A helicopter's spray pump feeds three nozzles. This block splits the flow and carries the middle nozzle. Datum: the underside of a frame bar, on the machine's centre line; x across, z up.

- The bar has M4 threads at x = ±20 and is 10 mm thick.
- The supply hose comes from the right. One hose leaves to each side for the end nozzles.
- Hose fittings and nozzle have M10 x 1 threads 7 mm long with O-rings. The fittings' hexagons are 14 across flats and need room for a spanner.
- The end nozzles' seats lie 95 mm below the bar. The middle one must be level with them within 10 mm.
- Flow is 2.4 L/min at 3 bar; the pump can reach 4.8 bar.
- Pesticide inside, mud outside. Keep it light.

100 machines a year, one each.

At 100 a year a mould doesn't pay, and the block needs good threads and no corrosion. I mill it from acetal, which takes the fittings' threads directly.

It hangs as a stem 18 mm square, with two ears 8 thick for the M4 screws. The nozzle screws into its lower end at z = -100, about 5 mm below the other two.

One 9 mm bore runs up the stem from the nozzle's thread and meets the inlet at z = -38. The outlets are a single threaded hole straight through at z = -70, so both sides come from one cut. The 32 mm between inlet and outlet leaves at least 15 mm between the hexagons for a spanner.

Round the side ports the stem widens to 28, which gives each thread 9.5 mm before it meets the bore. The bore's walls are 4.5 thick, or 4 at the threads, and 4.8 bar stresses them by less than 1 MPa.

The model, in FreeCAD:

```python
"""Manifold. Hangs under the frame; feeds both arms and the middle nozzle."""

import FreeCAD as App
import Part
from FreeCAD import Vector

X = Vector(1, 0, 0)
Z = Vector(0, 0, 1)
SIDES = (1, -1)  # right, left
CLEAR = {3: 3.4, 4: 4.5, 5: 5.5, 6: 6.6}
BAR_HOLE = 20
PORT_D = 10
PORT_DEPTH = 8
MANIFOLD_W, MANIFOLD_H, MANIFOLD_FLANGE, MANIFOLD_IN, MANIFOLD_OUT = 14, 100, 8, -38, -70


def at(origin, z=Z, x=X):
    """A place whose own z and x point the given ways."""
    return App.Placement(Vector(*origin), App.Rotation(x, z.cross(x), z, "ZXY"))


def sink(shape, places, tool):
    """Cuts a hollow (z below the face) at each place."""
    for place in places:
        hollow = tool.copy()
        hollow.Placement = place.multiply(tool.Placement)
        shape = shape.cut(hollow)
    return shape


def bored(shape, places, d, depth):
    """Flat-bottomed or through holes."""
    return sink(shape, places, Part.makeCylinder(d / 2, depth, Vector(0, 0, -depth)))


def drilled(shape, places, d, depth):
    """Blind holes that end in the drill's point."""
    core = Part.makeCylinder(d / 2, depth, Vector(0, 0, -depth))
    point = Part.makeCone(0, d / 2, 0.3 * d, Vector(0, 0, -depth - 0.3 * d))
    return sink(shape, places, core.fuse(point))


w, ear = MANIFOLD_W, BAR_HOLE + 7
half = [(ear, 0), (ear, -MANIFOLD_FLANGE), (9, -MANIFOLD_FLANGE), (9, MANIFOLD_IN + 16), (w, MANIFOLD_IN + 10), (w, MANIFOLD_OUT - 10), (9, MANIFOLD_OUT - 16), (9, -MANIFOLD_H)]
side = [Vector(x, -9, z) for x, z in half[::-1] + [(-x, z) for x, z in half]]
manifold = Part.Face(Part.makePolygon(side + side[:1])).extrude(Vector(0, 18, 0))
corners = [
    e for e in manifold.Edges
    if abs(e.CenterOfMass.y) < 0.01 and abs(e.CenterOfMass.x) < 10 and e.CenterOfMass.z > 1 - MANIFOLD_H
]
manifold = manifold.makeFillet(5.5, corners)

bottom = at((0, 0, -MANIFOLD_H), -Z, -X)
inlet = at((w, 0, MANIFOLD_IN), X, Z)
outlet = at((w, 0, MANIFOLD_OUT), X, Z)
manifold = bored(manifold, [at((s * BAR_HOLE, 0, 0)) for s in SIDES], CLEAR[4], MANIFOLD_FLANGE)
manifold = bored(manifold, [bottom, inlet], PORT_D, PORT_DEPTH)
manifold = drilled(manifold, [bottom], PORT_D - 1, MANIFOLD_H + MANIFOLD_IN + 2)
manifold = drilled(manifold, [inlet], PORT_D - 1, w - 2)
manifold = bored(manifold, [outlet], PORT_D, 2 * w)  # M10 x 1

result = manifold
Part.show(result)
```
